Current reaches three ceramic heating stones through one of these on each face, 60,000 a year, and contact must last even where one stone is slightly thinner than the next. The stones, 15 mm wide and 24 mm long, stand at 26.3 mm pitch about z = 0; a plastic frame, lower than the stones, has 2 mm pegs on the centre line at z = ±41, and an insulating wrap is wound straight over this part and must not be cut, and an aluminium pocket is then pressed flat on the wrap. A 1.9 mm lead is welded on 5.5 mm to one side of the centre, between z = −44 and a plug at z = −48.5; the stones run at up to 190 °C, with 0.43 A in all and 6 A for a few seconds at the start.

A plain strip would rest on the thickest stones and miss a thin one. So this strip, 0.3 mm thick, 15 mm wide and 88 mm long, has a finger cut free over each stone. The finger is 6 mm wide and rises 0.26 mm toward the stone.

Pressed flush, it pushes with 3 × 190,000 × 0.0135 × 0.26 / 6.8³ = 6 N, counted from the end of its slot, and nearer 9 N if it bends only from its crease. The stress is then about 500 to 600 MPa, which hard 301 strip takes.

Holes of 2.4 mm fit the pegs loosely. A 4 × 4 mm tag at one corner takes the weld and ends 0.5 mm before the plug. Its 4 × 0.3 = 1.2 mm² is ample for 0.43 A.

A progressive die pierces, lifts the fingers and trims the outline by punching away the scrap round it. Blanking the strip out through the die would turn the outline's burr the other way from that of the holes and slots. With every punch entering from the wrap's side, all burrs face the stones, away from the wrap, and the corners are rounded to 0.8 mm.

CAD program (CadQuery, mm):

```python
"""Electrode."""

from math import cos, radians, sin, tan
import cadquery as cq

PLAY = 0.2
STONES = 3
STONE_W = 15
STONE_T = 2.5
STONE_PITCH = 26.3
STONE_Z = [(i - (STONES - 1) / 2) * STONE_PITCH for i in range(STONES)]
FOIL_T = 0.3
FRAME_L = 88
PEG_Z = 41
PEG_D = 2
TAG_W, TAG_L, ELECTRODE_R = 4, 4, 0.8
FINGER, FINGER_CUT, FINGER_RISE, FINGER_R = 6, 0.8, 2.5, 2.4  # one on each face of each stone: 0.25 of travel, 9 N


def step(point, length, angle):
    return point[0] + length * cos(radians(angle)), point[1] + length * sin(radians(angle))


def electrode_corners():
    x, z = STONE_W / 2, FRAME_L / 2
    return [(x, z), (-x, z), (-x, -z), (x - TAG_W, -z), (x - TAG_W, -z - TAG_L), (x, -z - TAG_L)]


# Spring strip. Its fingers are drawn unloaded, into the stones, which press them flush; so a thin stone keeps its contact
# Heat-conducting silicone paste fills what gap the pressed pocket leaves, and isn't drawn
y = -(STONE_T + FOIL_T) / 2
root = (-FINGER / 2, y)
blank = cq.Workplane("XZ", origin=(0, -STONE_T / 2, 0))
pegs = blank.pushPoints([(0, -PEG_Z), (0, PEG_Z)]).circle(PEG_D / 2 + PLAY).extrude(FOIL_T)
windows = (
    blank.pushPoints([(0, z) for z in STONE_Z])
    .rect(FINGER + 2 * FINGER_CUT, FINGER + 2 * FINGER_CUT)
    .extrude(FOIL_T)
    .edges("|Y")
    .fillet(FOIL_T)
)
electrode = (
    blank.polyline(electrode_corners())
    .close()
    .extrude(FOIL_T)
    .edges("|Y")
    .fillet(ELECTRODE_R)
    .cut(pegs)
    .cut(windows)
)

# The finger's side view: flat root, bend about one centre, straight rising tip
bend_r = FINGER_R + FOIL_T / 2
centre = (root[0] - bend_r * tan(radians(FINGER_RISE / 2)), y + bend_r)
tip = step(root, FINGER, FINGER_RISE)
outer_r = FINGER_R + FOIL_T
finger = (
    cq.Workplane("XY")
    .moveTo(-FINGER, y - FOIL_T / 2)
    .lineTo(*step(centre, outer_r, -90))
    .threePointArc(step(centre, outer_r, FINGER_RISE / 2 - 90), step(centre, outer_r, FINGER_RISE - 90))
    .lineTo(*step(tip, FOIL_T / 2, FINGER_RISE - 90))
    .lineTo(*step(tip, FOIL_T / 2, FINGER_RISE + 90))
    .lineTo(*step(centre, FINGER_R, FINGER_RISE - 90))
    .threePointArc(step(centre, FINGER_R, FINGER_RISE / 2 - 90), step(centre, FINGER_R, -90))
    .lineTo(-FINGER, y + FOIL_T / 2)
    .close()
    .extrude(FINGER / 2, both=True)
)
for z in STONE_Z:
    electrode = electrode.union(finger.translate((0, 0, z)))

result = electrode
```
